When a fuse link blows, this part jumps out of a small cup in the end plate and stays out. Until then a thin wire holds it down. Depths count inward from the plate's outer face.

- Cup: 4.3 mm bore; floor from 9.0 to 9.3 mm deep with a 1.45 mm hole; sand below, in grains of 0.2 to 0.5 mm.
- Spring: 4 mm outside, 3 mm inside, standing on the floor. When set it reaches up to 0.8 mm deep and presses with 9 N.
- Wire: 0.2 mm, a hairpin that pulls from below with its bend 15 mm deep.
- Set: no higher than the plate. Blown: at least 3 mm proud, visible at a glance, and captive.
- It must go 0.5 mm further in during assembly, and no more.
- It enters from above, after the spring.
- No sand may pass the floor.
- It conducts the wire's current.
- 100,000 a year.

A headed pin does all of this in one piece. Brass conducts and heads well: one blow extrudes the stem, another upsets the 4 mm head, whose top is painted red.

Under the 0.8 mm thick head, a 2.4 mm shank runs freely inside the spring. It ends in a cone that meets the rim of the floor's hole after 0.5 mm of push. The 1.3 mm stem passes the hole with too little gap for sand.

The pin has to enter from above, so its tail can only be widened afterwards. It is pinched to 2.2 × 0.6 mm, which keeps the stem's 1.3 mm² of section, and is too wide for the hole. Its shoulder stops the button 4.5 mm proud.

A 0.8 mm eye in this flat takes the wire. Beside it 0.84 mm² remains, so 9 N gives only 11 MPa.

CAD program (OpenSCAD, mm):

```openscad
// Indicator button. A headed pin whose stem reaches into the sand. After fitting, its tail is pinched flat and pierced: stop and eye.

$fn = 96;
eps = 0.001;

CUP_D = 4.9;
CUP_T = 0.3;
FLOOR_R = 0.6;
FLOOR_HOLE = 1.45;  // the stem leaves less room in it than a grain of sand needs
BUTTON_D = 4;
BUTTON_H = 0.8;
BUTTON_R = 0.2;
SHANK_D = 2.4;
STEM_D = 1.3;
FLAT_W = 2.2;
FLAT_T = 0.6;
FLAT_L = 2.4;
EYE_D = 0.8;
TRAVEL = 4.5;  // out from where the wire holds the button
GIVE = 0.5;    // in from there
SPRING_D = 4;
SPRING_L = 8;
BORE_R = CUP_D / 2 - CUP_T;
SPRING_Z = -BUTTON_H - SPRING_L;
FLOOR_Z = SPRING_Z - FLOOR_R + sqrt(pow(FLOOR_R, 2) - pow(FLOOR_R - BORE_R + SPRING_D / 2, 2));  // the spring sits in the floor's radius
FLAT_Z = FLOOR_Z - CUP_T - TRAVEL;
EYE_Z = FLAT_Z - FLAT_L / 2;

blank = false;

tip = FLAT_Z - FLAT_L;
taper = (SHANK_D - STEM_D) / 2;
step = FLOOR_Z + GIVE - (FLOOR_HOLE - STEM_D) / 2;
end = blank ? tip : FLAT_Z;

// A whole outline of [x, y, radius] corners from its +x half.
function both_sides(half) = concat(
    half,
    [for (i = [len(half) - 1 : -1 : 0]) [-half[i][0], half[i][1], half[i][2]]]
);

function xy(p) = [p[0], p[1]];
function unit(v) = v / norm(v);

// The arc of radius r in the square corner c, from the side of a to the side of b.
function corner_arc(a, c, b, r) =
    let (u = unit(a - c), v = unit(b - c), n = $fn / 4)
    [for (i = [0 : n]) c + r * (u + v) - r * (v * cos(90 * i / n) + u * sin(90 * i / n))];

// The face inside an outline of [x, y, radius] corners; those with a radius are square.
module rounded(corners) {
    n = len(corners);
    polygon([
        for (i = [0 : n - 1])
            let (c = corners[i], a = corners[(i + n - 1) % n], b = corners[(i + 1) % n])
            each (c[2] > 0 ? corner_arc(xy(a), xy(c), xy(b), c[2]) : [xy(c)])
    ]);
}

module pin() {
    rotate_extrude()
        rounded([
            [0, end, 0],
            [STEM_D / 2, end, 0],
            [STEM_D / 2, step, 0],
            [SHANK_D / 2, step + taper, 0],
            [SHANK_D / 2, -BUTTON_H, BUTTON_R],
            [BUTTON_D / 2, -BUTTON_H, 0],
            [BUTTON_D / 2, 0, BUTTON_R],
            [0, 0, 0]
        ]);
}

module flat_tail() {
    rotate([90, 0, 90])
        linear_extrude(height = FLAT_T, center = true)
            difference() {
                // the shoulders run on into the stem by eps
                rounded(both_sides([
                    [FLAT_W / 2, tip, FLAT_T],
                    [FLAT_W / 2, FLAT_Z - (FLAT_W - STEM_D) / 2, 0],
                    [STEM_D / 2 - eps, FLAT_Z + eps, 0]
                ]));
                translate([0, EYE_Z])
                    circle(d = EYE_D);
            }
}

union() {
    pin();
    if (!blank)
        flat_tail();
}
```
